- Insulates the underside of a heated water pan from the steel tray below. Separate skids carry the pan.
- Datum: the cabinet's centreline and front face; x to the right, y to the back.
- Height between tray and pan: 50 mm. A heater mat 1.5 mm thick, up to 70 °C, covers x ±250 from y 376 to 676 under the pan.
- Left: a pipe boss of 22 mm diameter at x −314, y 570.
- Right: a 10 mm drain tube along x 314.
- Front: screw ends reach y 6.8.
- Back: the mat's lead patch starts at y 674.
- Dry room air, with some condensation possible.
- 400 a year.

The part only has to fill a flat space and hold still air, so I use foam and saw it from slab. No tool is needed.

I make it a plain block, 600 × 666 × 50 mm. Going much wider than 600 would mean notching round the boss, whose near side is at x −303; stopping at −300 leaves 3 mm and keeps every cut straight. The drain tube on the other side clears by 9 mm.

The block runs from y 8, just behind the screw ends, to y 674, where the lead patch begins. The full 50 mm height means the foam gives by 1.5 mm under the heater mat, which holds the mat against the pan.

The part in OpenSCAD (millimetres):

```openscad
// Bottom batt.

$fn = 96;

UNDER = 72;
BASE_T = 3;
LINER_T = 1;
LINER_Y = [20, 687];
LINER_Z = [125, 1870];
BACK_WALL = LINER_Y[1] - LINER_T;

module block(xs, ys, zs) {
    translate([min(xs), min(ys), min(zs)])
        cube([abs(xs[1] - xs[0]), abs(ys[1] - ys[0]), abs(zs[1] - zs[0])]);
}

function about(size, middle = 0) = [middle - size / 2, middle + size / 2];

block(about(600), [8, BACK_WALL - 12], [UNDER + BASE_T, LINER_Z[0]]);
```
